When the controls fail, a 4 kg gantry bridge must be stopped at the end of its travel. Four identical stops, two at each end, do this: 160 a year.

Datum: the top of the 20 mm aluminium base plate, under the bridge's middle at mid travel. x is across, y is along the travel. Each stop carries a glued rubber buffer, 10 mm in diameter and 3 mm thick, at x ±253 and z 32, with its front at y ±284. If one buffer touches first, its stop takes 500 N there.

The guide rail's milled seat ends at y ±287. Behind, a round post begins at y 302. A belt passes overhead, with its lower edge at z 40.5. When the bridge meets the buffers, its belt idlers reach over the stops to y ±293.5, with their undersides at z 38.5. Across, there is room from x 230 to x 275. The plate can be reached from below.

A plain block, milled from 6061-T6 bar, fills the space well and needs no finish indoors.

It is 14 mm thick, from y 287 to 301, so it stands on the plate's full surface just past the rail's seat and clears the post by 1 mm. It is 37 mm high: that backs the whole buffer, whose top is at z 37, and leaves 3.5 mm under the belt and 1.5 mm under the idlers.

Two M4 screws come up from below into threads 12 mm deep, 16 mm apart across the block. The push of 500 N at 32 mm tips the block over its edge, 7 mm from the screws: 500 × 32 / 7 = 2,290 N, or about 1,150 N a screw, which tightened M4 screws hold. Bending in the 34 mm wide block is only about 14 MPa. One plain shape serves all four places.

The model, in CadQuery:

```python
"""X stop block, from the middle of its foot, which stands at x ±253, y ±294 from the brief's datum."""

import cadquery as cq

PITCH = {2: 0.4, 2.5: 0.45, 3: 0.5, 4: 0.7, 5: 0.8, 6: 1, 8: 1.25}
BOTH = (-1, 1)
STOP_BLOCK = (34, 14)
STOP_SCREW = 8
X_STOP_H = 37


def tap(face, points, m, depth):
    """Blind threads, drilled three pitches deeper."""
    return (
        face.pushPoints(points)
        .hole(m - PITCH[m], depth + 3 * PITCH[m])
        .pushPoints(points)
        .hole(m, depth)
    )


def make_x_stop_block():
    w, t = STOP_BLOCK
    block = cq.Workplane("XY").box(w, t, X_STOP_H, centered=(True, True, False))
    foot = block.faces("<Z").workplane(origin=(0, 0, 0))
    return tap(foot, [(s * STOP_SCREW, 0) for s in BOTH], 4, 12)


result = make_x_stop_block()
```
